The elbow housing of a robot arm has an opening in its side through which the cables are drawn in. Close it, and let the cable conduit enter there.

From the elbow's axis, with x along the forearm and y toward it, the opening is an L with corners at (58, 73), (58, 143), (−28, 143), (−28, 96), (20, 96) and (20, 73). The opening's corners are rounded to 10.5 mm. The housing's flat face has M3 threads, 8 mm deep, at (72, 67), (72, 147), (18, 147) and (−33, 147), and one at (−33, 89) that goes through a wall only 4 mm thick into the room where the cables lie. Round the elbow's axis the face is cut back to a radius of 74.5 mm.

The conduit's swivel fitting screws in at (−11, 119) with an M25 × 1.5 thread 10 mm long, and tugs at the cover as the elbow bends. When the arm folds, the upper arm passes 16 mm above the housing's face. The room is dry, and the cover comes off for service. We build 30 arms a year.

The fitting's 10 mm thread decides the thickness. At 11 mm the cover holds all of it, and the upper arm still passes with 5 mm to spare. A thin sheet would need a separate nut behind it, so I mill the cover from 6061-T6 plate.

Its outline follows the L of the opening and reaches at least 8 mm past it. At the corner nearest the elbow's axis the housing's face is narrower than that, and the cover rests on 3.9 mm of it, which is enough in a dry room. Away from the fitting, full thickness does nothing, so a pocket from behind leaves a 3 mm skin and gives the cables 8 mm more room. Round the fitting the plate stays solid.

The five screws sit in notches 7.5 mm wide, open to the edge, on lugs 4 mm thick. That way short M3 × 10 screws do for four of them, with 6 mm in the housing. At (−33, 89) an M3 × 10 would stand 2 mm out of the 4 mm wall, among the cables, so an M3 × 8 goes there and ends flush. All the heads stay below the surface. The outer edge has a 1.2 mm chamfer.

The part in build123d (millimetres):

```python
"""Elbow side cover."""

import math
from build123d import *

CLEARANCE = {3: 3.4, 4: 4.5, 5: 5.5, 6: 6.6, 8: 9, 12: 13.5}
side_outline = [(76, 63), (76, 151), (-37, 151), (-37, 85), (5, 85), (12, 63)]
side_bolts = [(72, 67), (72, 147), (18, 147), (-33, 147), (-33, 89)]
side_t, notch_w, cover_lug = 11, 7.5, 4
elbow_fitting = (-11, 119)
cover_edge = 1.2


def top(z):
    """A face that looks up."""
    return Plane.XY.offset(z)


def outline(*corners):
    """A face through corners (x, y) or (x, y, radius)."""
    points, edges, ends = [Vector(c[0], c[1]) for c in corners], [], []
    for k, corner in enumerate(corners):
        here, radius = points[k], corner[2] if len(corner) > 2 else 0
        back, ahead = (points[k - 1] - here).normalized(), (points[(k + 1) % len(points)] - here).normalized()
        half = math.radians(back.get_angle(ahead)) / 2
        ends.append((here + back * radius / math.tan(half), here + ahead * radius / math.tan(half)))
        if radius:
            crown = here + (back + ahead).normalized() * (radius / math.sin(half) - radius)
            edges.append(Edge.make_three_point_arc(ends[-1][0], crown, ends[-1][1]))
    edges += [Edge.make_line(ends[k - 1][1], ends[k][0]) for k in range(len(ends)) if (ends[k - 1][1] - ends[k][0]).length > 1e-6]
    return Face(Wire(edges))


def rounded(points, radius):
    return outline(*[(x, y, radius) for x, y in points])


def round_body(profile):
    return Solid.revolve(Face(Wire.make_polygon([(r, 0, z) for r, z in profile])), 360, Axis.Z)


def sunk(face, points, steps):
    """Cuts a round tool, given as (radius, depth) steps, at each point of a face."""
    with Locations(face), Locations(*points):
        add(round_body([(0, 0), *[(r, -depth) for r, depth in steps]]), mode=Mode.SUBTRACT)


def drilled(face, points, d, depth):
    sunk(face, points, [(d / 2, 0), (d / 2, depth), (0, depth)])


def notches(face, bolts, ways, depth):
    """Screw notches in a cover's edge, each open toward the angles listed for it."""
    with BuildSketch(face) as cuts:
        for bolt, angles in zip(bolts, ways):
            with Locations(bolt):
                Circle(notch_w / 2)
                for angle in angles:
                    Rectangle(2 * notch_w, notch_w, rotation=angle, align=(Align.MIN, Align.CENTER))
                if len(angles) == 2:
                    Rectangle(2 * notch_w, 2 * notch_w, rotation=angles[0], align=Align.MIN)
    extrude(cuts.sketch, -depth, mode=Mode.SUBTRACT)


def side_cover_outline():
    return outline(*[(x, y, 6 if k == 4 else 2) for k, (x, y) in enumerate(side_outline)])


with BuildPart() as cover:
    with BuildSketch():
        add(side_cover_outline())
    extrude(amount=side_t)
    chamfer(cover.edges().group_by(Axis.Z)[-1], cover_edge)
    with BuildSketch():
        add(rounded([(64, 76), (64, 139), (14, 139), (14, 90), (20, 76)], 6.5))
    extrude(amount=side_t - 3, mode=Mode.SUBTRACT)
    notches(top(side_t), side_bolts, [(-90, 0), (0, 90), (90,), (90, 180), (180, -90)], side_t - cover_lug)
    drilled(top(cover_lug), side_bolts, CLEARANCE[3], cover_lug)
    drilled(top(side_t), [elbow_fitting], 25, side_t)  # M25 x 1.5

result = cover.part
```
